- Gives a thin sheet-steel cable box a firm edge for a removable, sealed lid.
- Fits inside the box's open side: 136 × 122 mm between the walls, which are 2 mm thick. It is fixed there for good.
- The lid is 2 mm thick, over a rubber seal squeezed to 1.6 mm. It comes off for service and is held by M4 × 8 screws.
- Through the mouth a fitter passes a terminal strip, 90 × 28 mm, and a 78 mm grommet.
- Coolant splashes the closed box.
- Needed: 600 a year.

The box's 2 mm sheet would hold fewer than three turns of an M4 thread, and its bare edge is too narrow for a seal. A flat frame solves both. It is laser cut from 5 mm S235, tapped, welded inside the walls and coated with the box.

The screws reach 8 − 2 − 1.6 = 4.4 mm into the 5 mm frame, about six turns.

The frame is 14 mm wide all round. That puts each thread 7 mm from either edge, with a band of seal on both sides of it. The mouth is then 108 × 94 mm, which passes the terminal strip and the grommet. Its corners have a 3 mm radius.

Eight threads, at the corners and the middles of the sides, keep the pitch to 61 mm or less, so that the seal is pressed evenly.

The model, in CadQuery:

```python
"""Box rim."""

import cadquery as cq

SHEET = 2
RIM = 14
RIM_T = 5
BOX_HALF = 69
BOX_DEPTH = 122
BOX_MOUTH = (2 * BOX_HALF - SHEET - 2 * RIM, BOX_DEPTH - 2 * RIM, 3)
LID_HOLES = [(x, y) for x in (-61, 0, 61) for y in (-54, 0, 54) if x or y]
LID_THREADS = 4


def oblong(length, width, r):
    return (
        cq.Workplane("XY", origin=(0, 0, -RIM_T))
        .box(length, width, RIM_T, centered=(True, True, False))
        .edges("|Z")
        .fillet(r)
    )


outside = oblong(2 * BOX_HALF - SHEET, BOX_DEPTH, 0.5)
inside = oblong(*BOX_MOUTH)

result = (
    outside.cut(inside)
    .faces(">Z")
    .workplane(origin=(0, 0, 0))
    .pushPoints(LID_HOLES)
    .hole(LID_THREADS)
)
```
